On a centring table, upright guides are pushed against the edge of a bonnet's inner panel and clamped there. This part is one such upright, for the table's lengthwise slide.

- It stands on a carriage's cross member, 70 mm wide, whose top is 754 mm above the floor.
- The panel's edge meets it about 870 to 950 mm above the floor.
- It must stand at least 40 mm above the highest edge, so that a panel lowered by hand finds its place, and end below 1,050 mm. Its top must not catch the panel.
- A worker may lean on its top with 500 N; it should give less than 0.1 mm.
- There are four on each table and 100 tables a year.

The panel needs a flat, stiff face at any height between 870 and 950 mm. A length of 70 × 70 × 4 mm square tube offers that on all four sides, and matches the cross member it is welded to.

At 246 mm long it ends 1,000 mm above the floor, 50 mm over the highest edge. Its open top takes a push-in cap with a tapered head, which leads the panel down and still ends below 1,050 mm.

Under 500 N at the top the tube bends by 500 × 246³ / (3 × 210,000 × 738,000) = 0.02 mm. S235 bears the 6 MPa easily. The piece is only sawn; coating follows welding.

The part in build123d (millimetres):

```python
"""Upper slide guide. It stands on z = 0, the top of the cross member, 754 above the floor."""

import math
from collections import namedtuple
from build123d import *

LEAD_IN = 0.8
SEAL_CONE = 20
PITCH = {3: 0.5, 4: 0.7, 5: 0.8, 6: 1, 8: 1.25, 10: 1.5, 12: 1.75, 16: 2, 20: 2.5, 24: 3}
TAP_DRILL = {3: 2.5, 4: 3.3, 5: 4.2, 6: 5, 8: 6.8, 10: 8.5, 12: 10.2, 16: 14, 20: 17.5, 24: 21}
DRILL_POINT, JIG_POINT, RUN_OUT = 140, 118, 3               # carbide drills, and those of the radial drill, which makes the reamed holes; pitches drilled past a blind thread
Spot = namedtuple("Spot", "face d hole rise", defaults=(0, 8))              # a round flat, or a ring from hole to d
Flat = namedtuple("Flat", "face x0 x1 y0 y1 rise", defaults=(10,))          # a face milled right across
Bore = namedtuple("Bore", "face d depth cored fit rise seal", defaults=(0, True, 0, False))     # cored: its size as cast; rise: stock over its mouth; seal: it takes a lip seal
Slot = namedtuple("Slot", "face length width depth")                        # along the face's x, round at both ends
Tapped = namedtuple("Tapped", "face spots size depth through", defaults=(False,))
Drilled = namedtuple("Drilled", "face spots d depth sink_d sink", defaults=(0, 0))      # through, with a counterbore
Reamed = namedtuple("Reamed", "face spots d depth")


def belt(circles):
    """The face inside a belt that runs anticlockwise round circles (x, y, r); a negative r is a hollow corner."""
    normals = []
    for (x0, y0, r0), (x1, y1, r1) in zip(circles, circles[1:] + circles[:1]):
        normals.append(math.atan2(y1 - y0, x1 - x0) - math.acos((r0 - r1) / math.hypot(x1 - x0, y1 - y0)))
    on = lambda c, a: (c[0] + c[2] * math.cos(a), c[1] + c[2] * math.sin(a))
    edges = []
    for k, circle in enumerate(circles):
        a, b = normals[k - 1], normals[k]
        sweep = (b - a) % math.tau if circle[2] > 0 else -((a - b) % math.tau)
        edges += [Edge.make_three_point_arc(on(circle, a), on(circle, a + sweep / 2), on(circle, b)),
                  Edge.make_line(on(circle, b), on(circles[(k + 1) % len(circles)], b))]
    return Face(Wire(edges))


def revolved(points, plane=Plane.XY):
    """A solid of revolution about the plane's z from points (r, z), or (r, z, radius) at a round corner."""
    with BuildPart() as solid:
        with BuildSketch(Plane(plane.origin, plane.x_dir, -plane.y_dir)) as half:
            with BuildLine():
                Polyline(*[p[:2] for p in points], close=True)
            make_face()
            for r, z, radius in (p for p in points if len(p) > 2):
                fillet(half.vertices().sort_by_distance((r, z, 0))[0], radius)
        revolve(axis=Axis(plane.origin, plane.z_dir))
    return solid.part


def cone_length(fall, angle=SEAL_CONE):
    return fall / math.tan(math.radians(angle))


def drill_depth(hole):
    """How deep the full diameter of the drill goes under a thread or a reamed hole."""
    return hole.depth + (RUN_OUT * PITCH[hole.size] if isinstance(hole, Tapped) else 0.5)


def pilot_drill(hole):
    return TAP_DRILL[hole.size] if isinstance(hole, Tapped) else hole.d - 0.2


def hole_profile(hole):
    if isinstance(hole, Drilled):
        mouth = [(hole.sink_d / 2, 6), (hole.sink_d / 2, -hole.sink), (hole.d / 2, -hole.sink)] if hole.sink_d else [(hole.d / 2, 0)]
        return [(0, mouth[0][1]), *mouth, (hole.d / 2, -hole.depth), (0, -hole.depth)]
    r, core = (hole.size if isinstance(hole, Tapped) else hole.d) / 2, pilot_drill(hole) / 2
    if isinstance(hole, Tapped) and hole.through:
        return [(0, 0), (r, 0), (r, -hole.depth), (0, -hole.depth)]
    deep, point = drill_depth(hole), JIG_POINT if isinstance(hole, Reamed) else DRILL_POINT
    return [(0, 0), (r, 0), (r, -hole.depth), (core, -hole.depth), (core, -deep), (0, -deep - core / math.tan(math.radians(point / 2)))]


def lead_length(bore):
    return cone_length(LEAD_IN) if bore.seal else LEAD_IN


def machine(*features):
    """Cuts these features out of the piece in hand."""
    for f in features:
        with Locations(f.face):
            if isinstance(f, Spot):
                add(revolved([(f.hole / 2, 0), (f.d / 2, 0), (f.d / 2, f.rise), (f.hole / 2, f.rise)]), mode=Mode.SUBTRACT)
            elif isinstance(f, Flat):
                with Locations((f.x0, f.y0)):
                    Box(f.x1 - f.x0, f.y1 - f.y0, f.rise, align=Align.MIN, mode=Mode.SUBTRACT)
            elif isinstance(f, Bore):
                r, lead = f.d / 2, LEAD_IN * f.fit
                add(revolved([(0, f.rise), *[(r + lead, f.rise)] * bool(f.rise), (r + lead, 0), *[(r, -lead_length(f))] * f.fit, (r, -f.depth), (0, -f.depth)]), mode=Mode.SUBTRACT)
            elif isinstance(f, Slot):
                add(stadium(f.length, f.width, -f.depth, 0), mode=Mode.SUBTRACT)
            else:
                with Locations(*f.spots):
                    add(revolved(hole_profile(f)), mode=Mode.SUBTRACT)


def stadium(length, width, z0, z1):
    half = (length - width) / 2
    return Solid.extrude(Plane.XY.offset(z0) * belt([(-half, 0, width / 2), (half, 0, width / 2)]), (0, 0, z1 - z0))


Cut = namedtuple("Cut", "w h wall length")                  # a length of rectangular tube along z
TUBE, TUBE_WALL, SILL_Z = 70, 4, 95
Stand = namedtuple("Stand", "x y leg_x leg_y foot_x top beam rows")
STANDS = [Stand(-37, -2148, 287, 370, 400, 850, (-495, 495), (-1, 0, 1)), Stand(3000, -2162, 385, 430, 498, 810, (-575, 510), (-1, 1)),
          Stand(1573, 2444, 287, 370, 400, 850, (-495, 495), (-1, 0, 1))]
SLIDE_BEAM = (80, 120)
Slide = namedtuple("Slide", "along across z start end legs bars spreads guide_top chain")
SLIDES = [Slide("+X", 0, 620, -660, 1130, (STANDS[1].leg_x,), (-525, 945), (340, 280), 1000, 1250),
          Slide("+Y", -137, 450, -965, 1065, (-STANDS[1].leg_y, STANDS[1].leg_y), (-830, 880), (122, 122), 1060, 1550)]


def square_tube(length):
    return Cut(TUBE, TUBE, TUBE_WALL, length)


def slide_cuts(slide):
    """Its beam, a leg under it, and a guide post."""
    return (Cut(*SLIDE_BEAM, TUBE_WALL, slide.end - slide.start), square_tube(slide.z - SLIDE_BEAM[1] / 2 - SILL_Z - TUBE),
            square_tube(slide.guide_top - slide.z - SLIDE_BEAM[1] / 2 - TUBE_WALL - TUBE))


def corner_radius(cut):
    return 1.5 * cut.wall


def tube(cut, *holes):
    with BuildPart() as length:
        with BuildSketch():
            RectangleRounded(cut.w, cut.h, corner_radius(cut))
            RectangleRounded(cut.w - 2 * cut.wall, cut.h - 2 * cut.wall, corner_radius(cut) - cut.wall, mode=Mode.SUBTRACT)
        extrude(amount=cut.length)
        machine(*holes)
    return length.part


result = tube(slide_cuts(SLIDES[0])[2])
```
